Background: a robot's column is welded to a 19.5 mm base flange, which is bolted to a press. The flange sticks out past the column's sides, and bolt pull tries to bend it there. This part braces the corner.

Datum: the corner where the column's side meets the flange's top.

- Flange reaches 50 mm out from the side.
- M20 bolts stand 26 mm out, 170 mm apart; the brace goes midway between two of them and must leave room for a socket.
- A fillet weld already runs along the corner.
- A cabinet hangs over one side: stay below 100 mm.
- Load: up to 10 kN from a bolt, 26 mm out.
- Column and flange are mild steel.
- 720 a year.

A triangular gusset on edge is the least steel that stiffens this corner. It is 45 mm along the flange and 70 mm up the side, laser-cut from 10 mm S235 and welded on.

The 45 mm leaves 5 mm of flange outside it, enough to carry a weld round the toe. Both tips end in 5 mm flats, because a sharp point would burn away in welding.

The inner corner is clipped 8 × 8 mm, so the gusset passes over the fillet that is already there and sits down on both plates. That leaves 62 mm of root against the side. With 10 kN at 26 mm the moment is 260 N·m; on a section of 10 × 62 mm that is 41 MPa, low for a welded joint in mild steel.

At 10 mm thick and midway between the bolts, its faces stay 80 mm from each bolt's axis, which suits any M20 socket.

The model, in build123d:

```python
"""Rib, drawn lying flat: from the corner, x runs out along the flange and y up the column's side."""

import math
from functools import cache
from build123d import *

COLUMN_T = 10
RIB_W, RIB_H = 45, 70


def corners(points, radii):
    """A path with rounded corners, as (start, end) for straights and (start, middle, end) for arcs."""
    points = [Vector(p) for p in points]
    radii = radii if isinstance(radii, list) else [radii] * (len(points) - 2)
    path, last = [], points[0]
    for a, b, c, r in zip(points, points[1:], points[2:], radii):
        u, v = (a - b).normalized(), (c - b).normalized()
        half = math.radians(u.get_angle(v)) / 2
        if r == 0 or half > 1.57:
            path, last = path + [(last, b)], b
            continue
        start, end = b + u * (r / math.tan(half)), b + v * (r / math.tan(half))
        path += [(last, start)] * ((start - last).length > 1e-4) + [(start, b + (u + v).normalized() * (r / math.sin(half) - r), end)]
        last = end
    return path + [(last, points[-1])] * ((points[-1] - last).length > 1e-4)


def edges_of(path):
    return [Edge.make_line(*step) if len(step) == 2 else Edge.make_three_point_arc(*step) for step in path]


def outline(points, radii=0):
    """A face within points, with a radius for each corner."""
    radii = radii if isinstance(radii, list) else [radii] * len(points)
    start = (Vector(points[-1]) + Vector(points[0])) / 2
    face = Face(Wire(edges_of(corners([start, *points, start], radii)))).clean()
    return face if face.normal_at().Z > 0 else -face


@cache
def make_rib():
    with BuildPart() as rib:
        extrude(outline([(8, 0), (RIB_W, 0), (RIB_W, 5), (5, RIB_H), (0, RIB_H), (0, 8)]), COLUMN_T)
    return rib.part


result = make_rib()
```
